All lines into a robot's base arrive at this box, 450 a year; x runs forward from the waist axis, y left, z up from the foot. It closes on a frame's gasket at x = −175, 210 wide and from z = 2 to 197, with M4 at y = ±99, z = 18, 100 and 188, and must end before x = −297, where a second robot's box begins. Its rear takes a round power receptacle (body Ø40, four M4 on Ø58), a latched signal receptacle (body 59 × 29, M4 at ±37 and ±12), two M14 air unions and an earth screw, with two more earth points inside and a spare cable outlet on the right; back-up cells at z = 122 to 171 on a board at x = −168 must be changed without unplugging anything, and paper dust must stay out.

The cells decide the shape. The upper rear edge is cut off at a slope of 38°, with a 140 × 56 opening in it, so a hand reaches them from above and behind while the receptacles below stay connected.

The box is sand cast in A356, which combines the slope, flange and earth bosses without welds to seal and takes knocks. The walls are 5 mm, enough for seven turns of M4 thread. The rear face is at x = −257, which leaves 40 mm to the limit.

A 5 mm flange follows the frame, and the hood inside it is 186 wide, so the six screws stay outside the sealed room. The earth screws need deeper threads than the wall offers. They go into bosses that bring the metal to at least 15 mm, with machined seats for good contact. The right side has a Ø26 outlet in a flat pocket for a blanking plate.

The model, in build123d:

```python
"""Connector box."""

import math
from collections import namedtuple
from functools import cache
from build123d import *

STOCK = 2.5  # machining allowance on castings
LEAD_IN = 0.5
GASKET = 1
PITCH = {3: 0.5, 4: 0.7, 5: 0.8, 6: 1, 8: 1.25, 10: 1.5, 12: 1.75}
TAP_DRILL = {3: 2.5, 4: 3.3, 5: 4.2, 6: 5, 8: 6.8, 10: 8.5, 12: 10.2}
CLEAR = {3: 3.4, 4: 4.5, 5: 5.5, 6: 6.6, 8: 9, 12: 14}


def ring(pcd, count, start=0, at=(0, 0)):
    return [(at[0] + pcd / 2 * math.cos(a), at[1] + pcd / 2 * math.sin(a)) for a in (math.radians(start + 360 * k / count) for k in range(count))]


def grid(us, vs):
    return [(u, v) for u in us for v in vs]


def oblong(u0, u1, v0, v1, r=0):
    return [(u0 + r, v0 + r, r), (u1 - r, v0 + r, r), (u1 - r, v1 - r, r), (u0 + r, v1 - r, r)]


TUNNEL_HALF = 105
TUNNEL_TOP = 197
FRAME_REAR, BOX_REAR, BOX_HALF, BOX_WALL = -174, -257, 93, 5
BOX_FRONT = FRAME_REAR - GASKET
FRAME = oblong(-TUNNEL_HALF, TUNNEL_HALF, 2, TUNNEL_TOP, 5)
BOX = oblong(-BOX_HALF, BOX_HALF, 6, 193, 9)
BOX_SCREWS = grid((-99, 99), (18, 100, 188))
HATCH_SLOPE, HATCH_AT = 38, (-222, 0, 164)
HATCH_SCREWS = grid((-78, 78), (-30, 30))
BLANK_SCREWS = grid((-17, 17), (-24, 24))
POWER_AT, SIGNAL_AT, EARTH_AT = (52, 102), (35, 50), (-5, 112)
INNER_EARTHS = grid((-32, -58), (100,))
INNER_EARTH_SEAT = -242
POWER_SCREWS, SIGNAL_SCREWS = ring(58, 4, 45), grid((-37, 37), (-12, 12))
AIR_AT = grid((-62, -34), (50,))
WAYS = {"+X": (1, 0, 0), "-X": (-1, 0, 0), "+Y": (0, 1, 0), "-Y": (0, -1, 0), "+Z": (0, 0, 1), "-Z": (0, 0, -1)}


def spot(way, level, at=(0, 0)):
    """The point (u, v) on the face that looks along way. A slanted face is given as a Plane."""
    if isinstance(way, Plane):
        return way.from_local_coords((*at, level))
    u, v = at
    return Vector({"X": (level, u, v), "Y": (u, level, v), "Z": (u, v, level)}[way[1]])


def seat(way, level, at=(0, 0), turn=0):
    """The plane at that point, its x turned from u toward v."""
    toward = spot(way, 0, ring(2, 1, turn)[0]) - spot(way, 0)
    return Plane(spot(way, level, at), x_dir=toward, z_dir=way.z_dir if isinstance(way, Plane) else WAYS[way])


def inset(outline, by):
    return [(u, v, r - by) for u, v, r in outline]


def shifted(points, by, turn=0):
    c, s = math.cos(math.radians(turn)), math.sin(math.radians(turn))
    return [(by[0] + c * u - s * v, by[1] + s * u + c * v, *r) for u, v, *r in points]


def tangents(outline):
    """The outward direction, as an angle, of the straight that leaves each circle."""
    return [math.atan2(b[1] - a[1], b[0] - a[0]) - math.acos((a[2] - b[2]) / math.dist(a[:2], b[:2])) for a, b in zip(outline, outline[1:] + outline[:1])]


def corners(outline):
    """Start, middle and end of the arc on each circle."""
    out, angles = [], tangents(outline)
    for (u, v, r), a, b in zip(outline, angles[-1:] + angles, angles):
        sweep = (b - a) % math.tau if r >= 0 else -((a - b) % math.tau)
        out.append([(u + r * math.cos(a + sweep * f), v + r * math.sin(a + sweep * f)) for f in (0, 0.5, 1)])
    return out


def flat(outline):
    """The outline as a face on the XY plane."""
    if len(outline) == 1:
        return Face(Wire.make_circle(outline[0][2], Plane((*outline[0][:2], 0))))
    arcs, edges = corners(outline), []
    for (_, _, r), arc, following in zip(outline, arcs, arcs[1:] + arcs[:1]):
        if r:
            edges.append(Edge.make_three_point_arc(*arc))
        edges.append(Edge.make_line(arc[2], following[0]))
    return Face(Wire(edges))


def prism(outline, way, start, end, draft=0, edge=0, root=0):
    """The outline extruded along way from start to end, with draft; edge rounds the far end and root the near one."""
    if not isinstance(way, Plane) and way in ("-X", "+Y", "-Z"):
        outline = [(u, -v, r) for u, v, r in reversed(outline)]
    with BuildPart() as body:
        extrude(flat(outline), abs(end - start), dir=(0, 0, 1), taper=draft)
        if edge:
            fillet(body.faces().sort_by(Axis.Z)[-1].edges(), edge)
        if root:
            fillet(body.faces().sort_by(Axis.Z)[0].edges(), root)
    return seat(way, start) * body.solid()


def rods(d, way, start, end, points=((0, 0),), draft=0):
    return [prism([(*p, d / 2)], way, start, end, draft) for p in points]


def chamfered(profile):
    """A turned profile of (radius, z) or (radius, z, chamfer) as plain points."""
    out = []
    for before, here, after in zip(profile[-1:] + profile, profile, profile[1:] + profile[:1]):
        for other in (before, after) if len(here) > 2 else ():
            f = here[2] / math.dist(here[:2], other[:2])
            out.append((here[0] + (other[0] - here[0]) * f, here[1] + (other[1] - here[1]) * f))
        if len(here) == 2:
            out.append(here)
    return out


def turned(profile):
    with BuildPart() as body:
        with BuildSketch(Plane.XZ):
            Polygon(*chamfered(profile), align=None)
        revolve(axis=Axis.Z)
    return body.solid()


def sleeve(bore, outside, z0, z1):
    return turned([(bore / 2, z0), (outside / 2, z0), (outside / 2, z1), (bore / 2, z1)])


Facing = namedtuple("Facing", "what way level outline stock", defaults=(STOCK,))
Pocket = namedtuple("Pocket", "what way level outline depth")
Bore = namedtuple("Bore", "what way level at d depth cored fit", defaults=(True,))
BackFace = namedtuple("BackFace", "what way level at d opening far", defaults=(0,))  # a face behind a wall, cut through its opening; far: a smaller one that the cutter sinks into
LineBore = namedtuple("LineBore", "what way level at d depth opening", defaults=(0,))  # finished through the opening on the far side, in one set-up with the seat there
Track = namedtuple("Track", "what way level radii swing depth corner")  # a curved groove about the origin, to both sides of u
SideCut = namedtuple("SideCut", "what way level outline depth away")  # a recess in a side wall, swept by a disc cutter that comes from away
Holes = namedtuple("Holes", "what way level points d depth")
Spots = namedtuple("Spots", "what way level points d depth")  # counterbores and spot faces
Reamed = namedtuple("Reamed", "what way level points d depth")
Taps = namedtuple("Taps", "what way level points d depth")


def curved(track):
    with BuildSketch(seat(track.way, track.level)) as groove:
        with BuildLine():
            inner = CenterArc((0, 0), track.radii[0] + track.corner, -track.swing, 2 * track.swing)
            outer = CenterArc((0, 0), track.radii[1] - track.corner, -track.swing, 2 * track.swing)
            for end in (0, 1):
                Line(inner @ end, outer @ end)
        make_face()
        offset(amount=track.corner)
    return Solid.extrude(groove.sketch.face(), seat(track.way, 0).z_dir * -track.depth)


def drilled_depth(cut):
    return cut.depth + (3 * PITCH[cut.d] if isinstance(cut, Taps) else 2 if isinstance(cut, Reamed) and cut.d > 5 else 0)


def drill_size(cut):
    return TAP_DRILL[cut.d] if isinstance(cut, Taps) else round(cut.d) - (0.2 if cut.d > 5 else 0.1) if isinstance(cut, Reamed) else cut.d


def drill_point(d):
    return d / 2 * math.tan(math.radians(20))


def removed(cut):
    """The solids that a machined feature takes away."""
    if isinstance(cut, Facing):
        return [prism(cut.outline, cut.way, cut.level, cut.level + cut.stock + 3)]
    if isinstance(cut, Pocket):
        return [prism(cut.outline, cut.way, cut.level, cut.level + cut.depth + 1).translate(seat(cut.way, 0).z_dir * -cut.depth)]
    if isinstance(cut, SideCut):
        return [prism(cut.outline, opposite(cut.way), cut.level, cut.level + cut.depth)]
    if isinstance(cut, Track):
        return [curved(cut)]
    r = cut.d / 2
    if isinstance(cut, BackFace):
        return [seat(cut.way, cut.level, cut.at) * sleeve(0, cut.d, -4, 0)]
    if isinstance(cut, LineBore):
        return [seat(cut.way, cut.level, cut.at) * sleeve(0, cut.d, -cut.depth, 0)]
    if isinstance(cut, Bore):
        mouth = [(r, -LEAD_IN), (r + LEAD_IN, 0)] if cut.fit else [(r, 0)]
        return [seat(cut.way, cut.level, cut.at) * turned([(0, -cut.depth), (r, -cut.depth), *mouth, (0, 0)])]
    if isinstance(cut, Spots):
        tool = sleeve(0, cut.d, -cut.depth, 1)
    else:
        core, deep = drill_size(cut) / 2, drilled_depth(cut)
        step = [] if isinstance(cut, Holes) else [(core, -cut.depth)] * (deep > cut.depth) + [(r, -cut.depth)]
        tool = turned([(0, -deep - drill_point(2 * core)), (core, -deep), *step, (r, 0.5), (0, 0.5)])
    return [seat(cut.way, cut.level, p) * tool for p in cut.points]


Casting = namedtuple("Casting", "body cores prints")


def hollowed(body, room, mouth, way, level):
    """A shell whose room is a core, with its print under the mouth."""
    core_print = prism(mouth, way, level, level + 15, 3)
    return Casting(body, [room + core_print], [core_print])


def poured(casting):
    with BuildPart() as metal:
        add(casting.body)
        for core in casting.cores:
            add(core, mode=Mode.SUBTRACT)
    return metal.part


HATCH = Plane(HATCH_AT, x_dir=(0, 1, 0), z_dir=(-math.sin(math.radians(HATCH_SLOPE)), 0, math.cos(math.radians(HATCH_SLOPE))))
BLANK = seat("-Y", -BOX_HALF + 1, (-219, 60))


@cache
def cast_connector_box():
    def hood(wall):
        with BuildPart() as shape:
            add(prism(inset(BOX, wall), "-X", BOX_FRONT + (3 if wall else 0), BOX_REAR + (wall or -2), 1.5))
            split(bisect_by=HATCH.offset(-wall or 2), keep=Keep.BOTTOM)
            split(bisect_by=Plane((BOX_REAR, 0, 22), z_dir=(-1, 0, -1)).offset(-wall), keep=Keep.BOTTOM)
        return shape.part

    with BuildPart() as body:
        add(hood(0))
        add(prism(inset(FRAME, 1), "-X", BOX_FRONT + 2, BOX_FRONT - BOX_WALL, 2))
        add(prism(oblong(-BOX_HALF - 2, BOX_HALF + 2, 28, 92, 3), "-X", BOX_FRONT, BOX_REAR + 6, 1.5))  # pads for type plate and blanking plate
    with BuildPart() as room:
        add(hood(BOX_WALL))
        add(rods(15, "+X", BOX_REAR, INNER_EARTH_SEAT + 2, [EARTH_AT, *INNER_EARTHS], 3), mode=Mode.SUBTRACT)
    return hollowed(body.part, room.part, inset(BOX, BOX_WALL - 0.5), "+X", BOX_FRONT + 2)


def cuts_connector_box():
    return [Facing("flange", "+X", BOX_FRONT, inset(FRAME, -8), 2), Holes("box screws", "+X", BOX_FRONT, BOX_SCREWS, CLEAR[4], 6),
            Facing("rear", "-X", BOX_REAR, oblong(-95, 95, 15, 145), 2),
            Bore("power receptacle", "-X", BOX_REAR, POWER_AT, 40.4, 6, 0, False),
            Pocket("signal receptacle", "-X", BOX_REAR, shifted(oblong(-30, 30, -15, 15, 6), SIGNAL_AT), 6),
            Taps("receptacle screws", "-X", BOX_REAR, [*shifted(POWER_SCREWS, POWER_AT), *shifted(SIGNAL_SCREWS, SIGNAL_AT)], 4, 7),
            Taps("outer earth screw", "-X", BOX_REAR, [EARTH_AT], 4, 9),
            Spots("inner earth seats", "+X", INNER_EARTH_SEAT + 2, INNER_EARTHS, 16, 2), Taps("inner earth screws", "+X", INNER_EARTH_SEAT, INNER_EARTHS, 4, 9),
            Holes("air inlets", "-X", BOX_REAR, AIR_AT, 14.2, 6),
            Facing("hatch seat", HATCH, 0, oblong(-95, 95, -47, 47), 2),
            Pocket("hatch", HATCH, 0, oblong(-70, 70, -28, 28, 8), 6),
            Taps("hatch screws", HATCH, 0, HATCH_SCREWS, 4, 7),
            Pocket("blanking plate seat", BLANK, 3, oblong(-31, 31, -40, 40, 6), 3),
            Bore("spare outlet", BLANK, 0, (0, 0), 26, 8, 0, False),
            Taps("blanking plate screws", BLANK, 0, BLANK_SCREWS, 4, 9)]


def opposite(way):
    return {"+": "-", "-": "+"}[way[0]] + way[1]


blank = poured(cast_connector_box())
cuts = cuts_connector_box()

with BuildPart() as piece:
    add(blank)
    for kinds in ((Facing, Pocket, SideCut, BackFace, LineBore), (Bore, Spots, Track), (Holes, Reamed, Taps)):
        if tools := [tool for cut in cuts if isinstance(cut, kinds) for tool in removed(cut)]:
            add(tools, mode=Mode.SUBTRACT)

result = piece.part
```
